A turning grip on a hand crank needs its axle. The crank belongs to a dividing head, and we build 400 a year.

Take the crank arm's front face as datum. The arm is 14 mm thick, with an M10 thread through it. The grip is a phenolic tube that starts just off the arm. Its bore is 14 mm in diameter and 73.7 mm long, and then widens to 22 mm for the last 8 mm. It has to spin freely, without rattling endwise, and stay on.

The hand pushes sideways with up to 95 N, at worst at the grip's outer end, 82 mm from the datum. The axle must go in from the front with a common tool, and nothing sharp may meet the palm. Expect oil and coolant.

The axle must tighten on the arm while the grip stays loose. So it has a shoulder: a 13.8 mm shank, 74.3 mm long, seats on the arm's face. The grip is 73.7 mm long from its inner end to the step under the head, which leaves 0.6 mm of end play, and 0.2 mm in the bore. Clockwise cranking drags the grip round the axle in the direction that unscrews it, so the thread goes in with thread-locking compound.

The 21 mm head lies in the grip's wide end and holds it on. Its domed top stands only about 1 mm proud, and a 2.5 mm slot takes a screwdriver. Left sharp, the slot's two long edges would meet the palm there, so they are rounded by 0.3 mm. The slot's ends run out about 2 mm below the grip's end, out of the palm's reach.

Between thread and shoulder a 7.8 mm relief lets the shoulder seat fully. It is the weakest section. Ignoring the shoulder's support, 95 N at 82 mm gives 7.8 Nm, or about 167 MPa. Free-cutting steel takes that, and it suits a piece that is all turning. It is blackened against the damp.

The part in FreeCAD (millimetres):

```python
"""Grip screw. The crank arm's front face, the datum, is at z = 269; the head points to +z."""

import math

import FreeCAD as App
import Part
from FreeCAD import Vector

PITCH = {3: 0.5, 4: 0.7, 5: 0.8, 6: 1, 8: 1.25, 10: 1.5, 12: 1.75, 16: 2}  # ISO metric coarse


def steps(z, *lengths, edge=0.5):
    """A turned outline (diameter, z) from lengths (diameter, up to z, [chamfer]); free corners are chamfered."""
    points = []
    sizes = [None, *(length[0] for length in lengths), None]
    for before, (d, end, *own), after in zip(sizes, lengths, sizes[2:]):
        most = own[0] if own else edge
        a, b = (most if other is None else max(min(most, (d - other) / 2), 0) for other in (before, after))
        points += [(d - 2 * a, z), (d, z + a), (d, end - b), (d - 2 * b, end)]
        z = end
    return list(dict.fromkeys((round(d, 4), round(z, 4)) for d, z in points))


BAR_BACK = 255
BAR_FRONT = 269
GRIP_THREAD, GRIP_SLOT = (10, PITCH[10], BAR_BACK, BAR_FRONT - 2.2), (2.5, 3)
GRIP_SCREW = [*steps(BAR_BACK, (10, GRIP_THREAD[3], 1), (7.8, BAR_FRONT), (13.8, 343.3, 0.2), (21, 348, 0)), (0, 352, -16)]
SLOT_ROUND = 0.3  # on the slot's long edges, which the palm can touch


def turned(outside):
    """Revolves an outline (diameter, z, [radius of the arc that leads there]) about z."""
    points = [*outside, (0, outside[-1][1]), (0, outside[0][1]), outside[0]]
    edges = []
    for (d0, z0, *_), (d1, z1, *arc) in zip(points, points[1:]):
        if (d0, z0) == (d1, z1):
            continue
        start, end = Vector(d0 / 2, 0, z0), Vector(d1 / 2, 0, z1)
        if arc:
            radius = arc[0]
            chord = end - start
            sagitta = radius - math.copysign(math.sqrt(radius**2 - (chord.Length / 2) ** 2), radius)
            left = Vector(-chord.z, 0, chord.x).normalize()
            middle = (start + end) * 0.5 + left * sagitta
            edges.append(Part.Arc(start, middle, end).toShape())
        else:
            edges.append(Part.LineSegment(start, end).toShape())
    return Part.Face(Part.Wire(edges)).revolve(Vector(0, 0, 0), Vector(0, 0, 1), 360)


screw = turned(GRIP_SCREW)
slot = Part.makeBox(30, GRIP_SLOT[0], 2 * GRIP_SLOT[1], Vector(-15, -GRIP_SLOT[0] / 2, GRIP_SCREW[-1][1] - GRIP_SLOT[1]))

screw = screw.cut(slot)
long_edges = [edge for edge in screw.Edges if edge.CenterOfMass.z > slot.BoundBox.ZMin + 0.1]  # only these rise above the slot's floor

result = screw.makeFillet(SLOT_ROUND, long_edges)
Part.show(result)
```
